Operators hang a hand-held control pendant on the machine's front post between jobs. Design what it hangs on.

Measured from the middle of the pendant's eye, to the right, up, and out from the post's face:
- The eye is 30 wide and 10 high, with its top edge 5 up. It goes through a neck that lies from 47 to 59 out.
- The pendant's body reaches 63 to each side, and its back is 38 out.
- The post's face runs from 8 to 88 to the right. M6 slot nuts sit in a vertical slot at 68, at any height.
- The pendant weighs 0.5 kg, and people tug on it with 50 N.
- It must lift off with one hand but not fall off when the machine shakes.
- 60 a year.

The hook has to pass through a 10 mm eye and still hold the neck, so its height is shared out: an arm 6 mm high, with a lip 3.5 mm higher at its end. Together they take 9.5 mm. The lip stands 61 mm out, just past the neck, and the pendant comes off after a lift of about 4 mm.

The bracket is one piece of 3 mm S235, laser-cut, folded and coated. Its left flange is the hook; cut on edge, the steel carries the load in its strong direction. At the arm's root, 17 mm from the neck's middle, a 50 N tug gives 850 N mm on 3 x 6² / 6 = 18 mm³: 47 MPa. Nearer the post the flange deepens to 44 mm.

The back plate takes two M6 screws, 75 mm apart and just beside the pendant's body, so it can't turn. A second flange, 70 mm deep, closes the right side.

CAD program (CadQuery, mm):

```python
"""Pendant bracket."""

import cadquery as cq

CLEAR = {3: 3.4, 4: 4.5, 5: 5.5, 6: 6.6, 8: 9, 10: 11}  # clearance holes, ISO 273
HOOK_AT, HOOK_T = (-328, 905), 3
HOOK_BOLTS = [(-260, 850), (-260, 925)]


def shifted(points, by):
    return [(a + by[0], b + by[1]) for a, b in points]


def make_pendant_bracket():
    """Its left flange is the hook. Zero is on the post's face, 1 above the middle of the hanging pendant's eye; x is to the right, z up, and -y out from the post."""
    t = HOOK_T
    p = (
        cq.Workplane("XY", origin=(0, 0, -80))
        .moveTo(92, -70)
        .lineTo(92, -2 * t)
        .tangentArcPoint((92 - 2 * t, 0), relative=False)
        .lineTo(1.5 * t, 0)
        .tangentArcPoint((-t / 2, -2 * t), relative=False)
        .lineTo(-t / 2, -66)
        .lineTo(t / 2, -66)
        .lineTo(t / 2, -2 * t)
        .tangentArcPoint((1.5 * t, -t), relative=False)
        .lineTo(92 - 2 * t, -t)
        .tangentArcPoint((92 - t, -2 * t), relative=False)
        .lineTo(92 - t, -70)
        .close()
        .extrude(35 + 80)
    )
    p = p.cut(cq.Workplane("XY", origin=(-t, -61, 4)).box(44 + t, 61, 31, centered=False))
    p = p.cut(cq.Workplane("XY", origin=(-t, -66, 7.5)).box(2 * t, 6, 27.5, centered=False))
    p = p.cut(
        cq.Workplane("YZ", origin=(-t, 0, 0))
        .polyline([(0, -80), (0, -40), (-26, -40), (-36, -2), (-66, -2), (-66, -80)])
        .close()
        .extrude(44 + t)
    )
    return p.cut(
        cq.Workplane("XZ")
        .pushPoints(shifted(HOOK_BOLTS, (-HOOK_AT[0], -HOOK_AT[1])))
        .circle(CLEAR[6] / 2)
        .extrude(t)
    )


result = make_pendant_bracket()
```
